The elbow of a robot arm joins link arm to forearm and holds the drives of elbow and forearm roll. Every gram is lifted by the shoulder. 100 a year.

Datum: elbow axis and the forearm's middle plane. The roll axis passes 20 mm above the elbow axis.

- Elbow reducer, link side: face at 76 mm; spigot 136 mm with 0.2 mm play, twelve M6 on 147 mm. Two 5 mm pins on that circle centre it.
- Elbow motor, other side: face at 20 mm, spigot 80 mm, four M8 on 115 mm; in line with the reducer.
- Grease lies between the two and must stay out of the room for belt and cables. It goes in by an M8 port on the motor's side.
- Roll reducer: face 346 mm out, body 80 mm, eight M4 on 91 mm.
- Roll shaft bearing: 58 × 7 mm, 262 mm out.
- Roll motor's plate: 220 mm out, two M6; its belt needs access.
- Forearm: 148 × 118 mm.
- Cables enter by an M25 gland on the link side.
- Peak torques: 550 N m elbow, 137 N m roll. End buffers press with 7 kN at 109 mm radius, the arm's weight included.
- Travel: from the stretched arm the elbow folds 163° towards its underside and 137° towards its top. The link's buffers meet the housing 0.2° beyond.

Weight and a closed, hollow form point to a sand casting in A356 aluminium, with 6 mm walls and metal only where drives sit. It is machined from all six sides.

A round drum of 90 mm radius holds the elbow drive. From it a box, 148 mm wide, tapers to the forearm's section. An 8 mm bulkhead across the box carries the roll shaft's bearing, whose outer ring can slide, so warming does not load it.

The pins, not the spigot, centre the elbow reducer. Their holes are reamed in the clamping that bores the motor's 80 mm seat, which keeps the two in line. One hole is 4 mm, for the shank of a diamond pin, so that a small error in pitch does not jam the flange. At 550 N m each of the twelve M6 screws takes 620 N sideways.

A large hatch on the side away from the link opens onto the roll motor, belt and cables. The stop block's faces are milled, so that both buffers meet at a known angle.

CAD program (build123d, mm):

```python
"""Elbow housing."""

import math
from collections import namedtuple
from build123d import *

X, Y, Z = Vector(1, 0, 0), Vector(0, 1, 0), Vector(0, 0, 1)
ADD, CUT, KEEP = Mode.ADD, Mode.SUBTRACT, Mode.INTERSECT
CENTRE = [(0, 0)]


def polar(r, angle, centre=(0, 0)):
    return centre[0] + r * math.cos(math.radians(angle)), centre[1] + r * math.sin(math.radians(angle))


def ring(d, count, start=0, centre=(0, 0)):
    return [polar(d / 2, start + 360 * k / count, centre) for k in range(count)]


def corners(w, h, centre=(0, 0)):
    return [(centre[0] + i * w / 2, centre[1] + j * h / 2) for i, j in ((1, 1), (-1, 1), (-1, -1), (1, -1))]


def swung(points, angle, centre=(0, 0)):
    return [polar(v, angle + 90, polar(u, angle, centre)) for u, v in points]


LINK_LENGTH = 610
ELBOW_OFFSET = 20
TRAVEL = {"A1": (-170, 170), "A2": (-185, 65), "A3": (-137, 163), "A4": (-185, 185), "A5": (-120, 120), "A6": (-350, 350)}
OVERRUN = 1  # from the end of an axis's travel to its buffer
ROLL_AXIS = (0, ELBOW_OFFSET)
PITCH = {3: 0.5, 4: 0.7, 5: 0.8, 6: 1, 8: 1.25, 10: 1.5, 12: 1.5, 16: 2, 20: 1.5, 25: 1.5}  # M12, M20, M25: EN 60423 gland threads
TAP_DRILL = {3: 2.5, 4: 3.3, 5: 4.2, 6: 5, 8: 6.8, 10: 8.5, 12: 10.5, 16: 14, 20: 18.5, 25: 23.5}
DRILL_POINT = 140
LEAD_IN = 0.5
B6809 = (45, 58, 7)
SLIDING, END_FLOAT = 0.02, 1  # the outer ring of a steady bearing slides in a G7 seat, clear of its floor
GAUGE_WALL = 12
GAUGE_REACH = 14
GAUGE_SEAT = 14  # the gauge stands on a spot face, and the track under its feeler is machined
CLIP_T = 1.5
WRIST_CLIP = 11
Servo = namedtuple("Servo", "frame flange body stack shield cap length spigot pilot circle screw shaft reach")
SERVO_3 = Servo(100, 12, 90, 135, 150, 92, 185, 80, 6, 115, 8, 19, 40)
Cycloid = namedtuple("Cycloid", "spigot pilot flange thick bolts screw case boss face out_bolts out_screw pocket")
CYCLOID_2 = Cycloid(160, 18, 189, 20, ring(175, 16, 11.25), 8, 52, 132, 58, ring(100, 12), 10, 70)
CYCLOID_3 = Cycloid(136, 14, 159, 16, ring(147, 12, 15), 6, 42, 112, 48, ring(86, 8), 8, 58)
A3_PINS = ring(147, 2, 90)
A3_PIN = (5, 16)
DIAMOND_SHANK = 4
Wave = namedtuple("Wave", "body flange thick bolts boss out_bolts out_screw")
WAVE_4 = Wave(80, 100, 10, ring(91, 8, 22.5), 76, ring(60, 8, 22.5), 5)
GREASE_SCREW = 8
PORT_3 = (0, 66)
A2_FACE = 96
TAB_BOLT = (15, 0)
Hub = namedtuple("Hub", "at r waist skirt face gear")
MOTOR_3_Y, A3_FACE = -20, 76
HUBS = [Hub((0, 0), 106, 90, A2_FACE + 4, A2_FACE + CYCLOID_2.face, CYCLOID_2), Hub((0, LINK_LENGTH), 91, 89, A3_FACE + 4, A3_FACE + CYCLOID_3.face, CYCLOID_3)]
LINK_PAD_Y = 111
Stop = namedtuple("Stop", "hub bearing spread thick r y root top buffer overrun trim")
ARM_BUFFER, ELBOW_BUFFER, HUB_GAP = (30, 25, 8, 10), (30, 10, 8, 10), 4  # buffers: diameter, height, thread, stud
ELBOW_OVERRUN, ELBOW_TRIM, TRIM_CUTTER = 0.2, 3, 10
ELBOW_ENDS = [360 - end for end in TRAVEL["A3"][::-1]]
STOPS = {"A2": Stop(HUBS[0], 90, 24, 0, 123, 117, 66, 132, ARM_BUFFER, OVERRUN, 0), "A3": Stop(HUBS[1], 270, 0, 22, 109, 95, 70, 108, ELBOW_BUFFER, ELBOW_OVERRUN, ELBOW_TRIM)}
GAUGE_3 = (105, 270)
ARM_WIDTH = 148
ELBOW_WALL = 6
ELBOW_R = 90
ELBOW_BACK = -71
ROLL_SEAM = -365
ELBOW_ROWS = [(ROLL_SEAM + 1, -40, -26, 79), (-300, -45, -30, 79), (-230, -63, -44, 80), (-160, -86, -62, 80),
              (-100, -100, -76, 80), (-50, -101, -80, 80), (0, -88, -70, 80)]  # along, belly, crease, top
ELBOW_NOSE = [(0, ROLL_SEAM), (71, ROLL_SEAM), (84, -356), (100, -335), (170, -200), (170, 10), (0, 10)]
A4_FACE = -346
A4_WALL = -330
BULKHEAD = (-259, -251)
MOTOR_4_X = -215
ROLL_BEARING_X, ROLL_PASSAGE, SLIDE_4_BOLTS = -262, 54, [(-42, 24), (-42, -8)]
NOTCH_WIDTH, NOTCH_Y, NOTCH_LENGTHS = 6, -71, (10, 7)  # a 6 mm pin lies in the notches of elbow and forearm when A4 is mastered
HATCH = [(-212, 64), (-212, -36), (-77, -64), (-77, 64)]
HATCH_WINDOW = [(-208, 60), (-208, -33), (-81, -59), (-81, 60)]
HATCH_T, HATCH_BOLTS = 6, [(-201, 55), (-146, 55), (-201, -30), (-141, -42)]
SIDE_BOSSES, SIDE_BOSS_Y, DIMPLE_AT, DIMPLE_Y = [(-236, -46), (-114, -73)], -84, (-246, 16), -63
CUP_AT, CUP_D, CUP_BORE, CUP_Y = (-33, -68), 82, 64, -62
TOP_PAD_AT = (-134, 0)
TOP_PAD_Z = 86
TOP_PAD_BOLTS = corners(60, 40)
TOP_BOSS, FAR_SIDE_BOLTS = (96, 100), corners(40, 32, (-166, -11))
TOP_RAMP, PAD_RAMP, TOP_STUB = [(-262, 76), (-232, 92), (-216, 92), (-214, 76)], [(-212, 78), (-188, 85), (-176, 85), (-176, 78)], (-79, -48)
TOP_RAMP_Y = (-54, -38)
GROMMET_SEAT = 24
CONDUIT_INLET, BELLY_HOLE, BELLY_TAB, BELLY_Z = (-190, 44), (-126, 20), (-56, -20), -107
ELBOW_EARTHS, EARTH_RIB_Y = [(-110, -43), (-95, -43)], (-50, -41)  # on a rib just inside the hatch
ROLL_CLIP_RISE = WRIST_CLIP / 2 + CLIP_T
NICHE = (48, 66)
NICHE_AT = (-79, 37)
NICHE_Y = (-9, 20)
NICHE_WALL = 8
PLUG_PLATE_T = 3
PLUG_PLATE_BOLTS = [(-126, 51), (-190, 51)]
SLIDE_T = 5


def plane(way, h, point=(0, 0)):
    """The plane at coordinate h that faces along way. Points across X are (y, z), across Y (x, z), across Z (x, y)."""
    u, v = point
    origin = (h, u, v) if way.X else (u, h, v) if way.Y else (u, v, h)
    return Plane(origin, x_dir=Y if way.X else X, z_dir=way)


def places(way, h, points=CENTRE):
    return [plane(way, h, point).location for point in points]


def place(way, h, point=(0, 0)):
    return plane(way, h, point).location


def across(axis, h):
    return plane(-Y if axis.Y else axis, h)


def outline(points, r=0):
    """A polygon; a third number is that corner's radius."""
    with BuildSketch() as sketch:
        with BuildLine():
            Polyline(*dict.fromkeys(tuple(p[:2]) for p in points), close=True)
        make_face()
        for p in points:
            if radius := p[2] if len(p) > 2 else r:
                fillet(sketch.vertices().sort_by_distance((*p[:2], 0))[0], radius)
    return sketch.sketch


def oblong(w, h, r, centre=(0, 0)):
    return outline(corners(w, h, centre), r)


def slot(a, b, width):
    with BuildSketch() as sketch:
        with Locations(((a[0] + b[0]) / 2, (a[1] + b[1]) / 2)):
            SlotCenterToCenter(math.dist(a, b), width, rotation=math.degrees(math.atan2(b[1] - a[1], b[0] - a[0])))
    return sketch.sketch


def slab(sketch, axis, a, b, mode=ADD):
    """Extrudes a sketch from a to b along an axis."""
    extrude(across(axis, a) * sketch, abs(b - a), dir=axis * math.copysign(1, b - a), mode=mode)


def lofted(axis, sections, mode=ADD, ruled=False):
    loft([across(axis, h) * sketch for h, sketch in sections], ruled=ruled, mode=mode)


def turned(profile, axis=Z, centre=(0, 0), mode=ADD):
    """Revolves (radius, coordinate along the axis) points."""
    base = plane(axis, 0, centre)
    revolve(base.location * (Plane.XZ * outline(profile)), Axis(base.origin, axis), mode=mode)


def bosses(axis, a, b, points, d, mode=ADD):
    with Locations(*places(axis, (a + b) / 2, points)):
        Cylinder(d / 2, abs(b - a), mode=mode)


def sunk(spots, profile):
    """Cuts a round form at each place; profile: (radius, depth) from the mouth down."""
    with BuildPart() as form:
        turned([(0, -profile[0][1]), *[(r, -depth) for r, depth in profile]])
    with Locations(*spots):
        add(form.part, mode=CUT)


def point_length(d, point=DRILL_POINT):
    return d / 2 / math.tan(math.radians(point / 2))


def drilled(spots, d, depth, blind=False, point=DRILL_POINT):
    sunk(spots, [(d / 2, 0), (d / 2, depth), (0, depth + blind * point_length(d, point))])


def tapped(spots, m, depth):
    """Blind threads, drilled three pitches deeper."""
    core, floor = TAP_DRILL[m], depth + 3 * PITCH[m]
    sunk(spots, [(m / 2, 0), (m / 2, depth), (core / 2, depth), (core / 2, floor), (0, floor + point_length(core))])


def seat(spot, d, depth, stock=0, lead=(LEAD_IN, LEAD_IN)):
    """A bored seat with its lead-in, or the cored hole that it is bored from."""
    if stock:
        sunk([spot], [(d / 2 - stock, -stock), (d / 2 - stock, depth - stock), (0, depth - stock)])
    else:
        sunk([spot], [(d / 2 + lead[0], 0), (d / 2, lead[1]), (d / 2, depth), (0, depth)])


def gauge_hole(gauge):
    drilled([gauge], 6, GAUGE_WALL + 0.5)


def gauge_stock(gauge, stock):
    if stock:
        with Locations(gauge):
            Cylinder(GAUGE_SEAT / 2 - 1, 2 * stock)


def roll_notch(z, a, b):
    slab(slot((NOTCH_Y, z), (NOTCH_Y - 10, z), NOTCH_WIDTH), X, a, b, CUT)


def motor_bolts(servo, turn=0, centre=(0, 0)):
    return ring(servo.circle, 4, 45 + turn, centre)


def a3_gauge():
    return place(-Y, HUBS[1].skirt - GAUGE_REACH, polar(*GAUGE_3))


def gauge_ear(gauge, root, stock):
    x, y, z = gauge.position
    slab(slot(root, (x, z), 14), Y, y, y + 7)
    bosses(Y, y, y + GAUGE_WALL, [(x, z)], 16)
    gauge_stock(gauge, stock)


def stop_face(stop, side, bearing, centre, rise=0, inward=0, outward=0):
    """The inner and outer end of the face that a buffer stands on, or, with its rise, strikes."""
    half, v = stop.buffer[0] / 2, side * (stop.thick + rise)
    return swung([(stop.r - half - inward, v), (stop.r + half + outward, v)], bearing + side * stop.spread, centre)


def block_faces(stop, centre, bearings, rise, beyond=0):
    """bearings: where the link's lug points at the ends of the travel, the lesser first."""
    return [stop_face(stop, side, bearing + side * stop.overrun, centre, stop.buffer[1] - rise, beyond, beyond) for side, bearing in zip((-1, 1), bearings)]


def stop_block(stop, centre, bearings):
    before, after = block_faces(stop, centre, bearings, stop.trim)
    with BuildSketch() as clearance:
        with Locations(centre):
            Circle(stop.hub.r + HUB_GAP)
    slab(outline(before + after[::-1], 2) - clearance.sketch, Y, stop.root, stop.top)


def block_trims():
    return [(outer, inner, A3_FACE + 0.5) for inner, outer in block_faces(STOPS["A3"], (0, 0), ELBOW_ENDS, TRIM_CUTTER / 2, TRIM_CUTTER)]


def elbow_sections(wall):
    """Flat sides, a small bevel above and a deep one below the crease."""
    side, lean, r = ARM_WIDTH / 2 - wall, 0.4 * wall, 10 - wall
    sections = []
    for x, belly, crease, top in ELBOW_ROWS:
        half = [(48 - lean, belly + wall, 2 * r), (side, crease + lean, r), (side, top - 10 - lean, r), (56 - lean, top - wall, r)]
        sections.append((x, outline(half + [(-u, v, k) for u, v, k in half[::-1]])))
    return sections


def elbow_casting(stock=0):
    side, wall_x = ARM_WIDTH / 2, ELBOW_BACK - 8
    with BuildPart() as room:
        lofted(X, elbow_sections(ELBOW_WALL))
        slab(outline([(A4_WALL, -120), (wall_x, -120), (wall_x, 100), (A4_WALL, 100)]), Y, -side, side, KEEP)
        slab(oblong(200, 300, 0), X, BULKHEAD[0], BULKHEAD[1], CUT)
        bosses(X, ROLL_BEARING_X - END_FLOAT - stock, BULKHEAD[1], [ROLL_AXIS], 70, CUT)
        bosses(X, BULKHEAD[1], MOTOR_4_X - SLIDE_T, SLIDE_4_BOLTS, 16, CUT)
        bosses(Y, 46, side, CENTRE, 2 * ELBOW_R - 2, CUT)
        bosses(Y, 62, side, [CONDUIT_INLET], 38, CUT)
        bosses(Y, -side, DIMPLE_Y + 7, [DIMPLE_AT], 36, CUT)
        slab(outline([(-218, 70), (-218, -42), (-70, -72), (-70, 70)]), Y, -side, -side + HATCH_T + 6, CUT)
        bosses(Y, -side, -53, HATCH_BOLTS, 12, CUT)
        slab(slot(ELBOW_EARTHS[0], (wall_x, ELBOW_EARTHS[0][1]), 14), Y, *EARTH_RIB_Y, CUT)
        for x, z in PLUG_PLATE_BOLTS:
            slab(slot((x, z), (x, TOP_PAD_Z), 12), Y, ROLL_CLIP_RISE + PLUG_PLATE_T, ROLL_CLIP_RISE + PLUG_PLATE_T + 10, CUT)
    with BuildPart() as cup:
        bosses(Y, CUP_Y, MOTOR_3_Y + 14, [CUP_AT], CUP_D)
        bosses(Y, CUP_Y, MOTOR_3_Y + 4, [CUP_AT], CUP_BORE, CUT)
        slab(oblong(200, 100, 0, (0, -6)), Y, CUP_Y, 0, CUT)
    with BuildSketch() as window:
        add(outline(HATCH_WINDOW, 3))
        with Locations(*HATCH_BOLTS):
            Circle(6.5, mode=CUT)
        with Locations((-207, 59), (-207, -33)):
            Rectangle(12, 8, mode=CUT)
    with BuildSketch() as oil_room:
        Circle(ELBOW_R - 8)
        add(outline([(-80, -20), (-80, -92), (-45, -92), (-10, -81)]))
        add(oblong(200, 200, 0, (ELBOW_BACK + 100, 0)), mode=KEEP)
    with BuildPart() as elbow:
        lofted(X, elbow_sections(0))
        turned(ELBOW_NOSE, X, ROLL_AXIS, KEEP)
        slab(outline([(ELBOW_BACK, MOTOR_3_Y + 3, 5), (20, MOTOR_3_Y + 3), (20, -90), (ELBOW_BACK, -90)]), Z, -120, 100, CUT)
        turned([(0, MOTOR_3_Y + 3), (ELBOW_R, MOTOR_3_Y + 3, 6), (ELBOW_R, A3_FACE + stock), (0, A3_FACE + stock)], Y)
        slab(oblong(SERVO_3.frame + 2, SERVO_3.frame + 2, 12), Y, MOTOR_3_Y - stock, MOTOR_3_Y + 5)
        add(cup.part)
        bosses(Y, SIDE_BOSS_Y - stock, -62, SIDE_BOSSES, 20)
        bosses(Y, side - 4, A3_FACE + stock, [CONDUIT_INLET], 40)
        slab(oblong(*TOP_BOSS, 8, TOP_PAD_AT), Z, 77, TOP_PAD_Z + stock)
        slab(outline(TOP_RAMP), Y, *TOP_RAMP_Y)
        slab(outline(PAD_RAMP), Y, -49, 49)
        bosses(Z, 76, 85, [TOP_STUB], 12)
        stop_block(STOPS["A3"], (0, 0), ELBOW_ENDS)
        gauge_ear(a3_gauge(), polar(ELBOW_R, GAUGE_3[1]), stock)
        bosses(Z, BELLY_Z, -96, swung([TAB_BOLT], -90, BELLY_TAB), 26)
        add(room.part, mode=CUT)
        slab(window.sketch, Y, -side - 1, EARTH_RIB_Y[0], CUT)
        slab(oil_room.sketch, Y, MOTOR_3_Y + 13, 44, CUT)
        slab(oblong(NICHE[0] + 2 * NICHE_WALL, NICHE[1] + 2 * NICHE_WALL, 10 + NICHE_WALL, NICHE_AT) & oil_room.sketch, Y, MOTOR_3_Y + 13, NICHE_Y[1] + NICHE_WALL)
        slab(oblong(*NICHE, 10, NICHE_AT), Y, *NICHE_Y, CUT)
        seat(place(-Y, MOTOR_3_Y), SERVO_3.spigot, 20, stock)
        turned([(0, 40), (70, 40), (70, 50), (62, 54), (62, 66), (0, 66)], Y, mode=CUT)
        bosses(Y, MOTOR_3_Y + 10, MOTOR_3_Y + 26, motor_bolts(SERVO_3), 18)
        seat(place(Y, A3_FACE), CYCLOID_3.spigot, CYCLOID_3.pilot + 1, stock)
        bosses(X, ROLL_SEAM, A4_FACE - stock, [ROLL_AXIS], WAVE_4.flange + 3 - 2 * stock, CUT)
        seat(place(-X, A4_FACE, ROLL_AXIS), WAVE_4.body, 22, stock)
        bosses(X, A4_WALL, BULKHEAD[1], [ROLL_AXIS], ROLL_PASSAGE - 2 * stock, CUT)
        sunk(places(-Y, -side, [DIMPLE_AT]), [(19, -1), (10, side + DIMPLE_Y), (0, side + DIMPLE_Y)])
    return elbow.part


side = ARM_WIDTH / 2
with BuildPart() as elbow:
    add(elbow_casting())
    tapped(places(Y, A3_FACE, CYCLOID_3.bolts), CYCLOID_3.screw, 16)
    for spot, d in zip(places(Y, A3_FACE, A3_PINS), (A3_PIN[0], DIAMOND_SHANK)):
        drilled([spot], d, 11, blind=True)
    drilled(places(Y, A3_FACE, [CONDUIT_INLET]), 25, 16)
    drilled(places(Y, A3_FACE, FAR_SIDE_BOLTS), 6, 10)
    for outer, inner, floor in block_trims():
        slab(slot(outer, inner, TRIM_CUTTER), Y, floor, LINK_PAD_Y, CUT)
    tapped(places(-Y, MOTOR_3_Y, motor_bolts(SERVO_3)), SERVO_3.screw, 16)
    drilled(places(-Y, MOTOR_3_Y, [PORT_3]), GREASE_SCREW, 14)
    slab(outline(HATCH, 5.5), Y, -side - 1, -side + HATCH_T, CUT)
    tapped(places(-Y, -side + HATCH_T, HATCH_BOLTS), 4, 10)
    tapped(places(-Y, SIDE_BOSS_Y, SIDE_BOSSES), 6, 9)
    drilled(places(-Y, DIMPLE_Y, [DIMPLE_AT]), 6, 7)
    tapped(places(-X, A4_FACE, swung(WAVE_4.bolts, 0, ROLL_AXIS)), 4, 11.5)
    seat(place(-X, ROLL_BEARING_X - END_FLOAT, ROLL_AXIS), B6809[1] + SLIDING, B6809[2] + 2 * END_FLOAT)
    tapped(places(X, MOTOR_4_X - SLIDE_T, SLIDE_4_BOLTS), 6, 13)
    drilled(places(X, ELBOW_BACK, SLIDE_4_BOLTS), GREASE_SCREW, 9)  # for the driver
    roll_notch(ELBOW_OFFSET, ROLL_SEAM, ROLL_SEAM + 1 + NOTCH_LENGTHS[0])
    drilled(places(Z, TOP_PAD_Z, swung(TOP_PAD_BOLTS, 0, TOP_PAD_AT)), 5, 14)
    drilled(places(-Z, BELLY_Z, [BELLY_HOLE]), GROMMET_SEAT, 24)
    tapped(places(-Z, BELLY_Z, swung([TAB_BOLT], -90, BELLY_TAB)), 5, 12)
    drilled(places(-Y, ROLL_CLIP_RISE + PLUG_PLATE_T, PLUG_PLATE_BOLTS), 5, 10)
    drilled(places(-Y, EARTH_RIB_Y[0], ELBOW_EARTHS), 4, EARTH_RIB_Y[1] - EARTH_RIB_Y[0])
    gauge_hole(a3_gauge())

result = elbow.part
```
